On a robot's fixed shoulder shaft, 7.89 mm in diameter, two gaps must be kept open so that the gears stay in line with their pinions. The first is 9.4 mm wide, between a painted side plate and an acetal gear hub of 14 mm diameter. The second is 9.16 mm wide, between the turning arm plate, which has a 12 mm acetal gear spigot flush in it, and another 14 mm acetal hub; screw heads on that plate begin at a radius of 15 mm. The faces turn slowly against each other, at about 21 degrees a second, under light side thrust and without oil. One part should suit both gaps, which makes 200 a year.

One length for both gaps means one part to stock and no way to mix them up. At 9 mm it leaves 0.16 mm of play in the narrower gap and 0.4 mm in the wider, where the paint and the sheet's position vary more.

I turn it from acetal bar, since it rubs dry on paint and metal. Against the hubs and the spigot, which are acetal too, it wears faster and may squeak, but at a few millimetres a second and under light thrust I accept that. The 14 mm outside matches the hubs, so nearly the whole hub face is supported, and it stays 8 mm inside the screw heads. The bore is 8 mm, about 0.1 mm over the shaft, because the spacer only has to float there and guides nothing. Both ends have 0.3 mm chamfers.

The part in CadQuery (millimetres):

```python
"""Shaft spacer."""

import cadquery as cq

LEAD_IN = 0.3
HUB_D = 14
SHAFT_SPACER = 9
BORE = 8

result = (
    cq.Workplane("XY")
    .circle(HUB_D / 2)
    .circle(BORE / 2)
    .extrude(SHAFT_SPACER)
    # The round edges of both end faces.
    .faces("<Z or >Z")
    .edges("%CIRCLE")
    .chamfer(LEAD_IN)
)
```
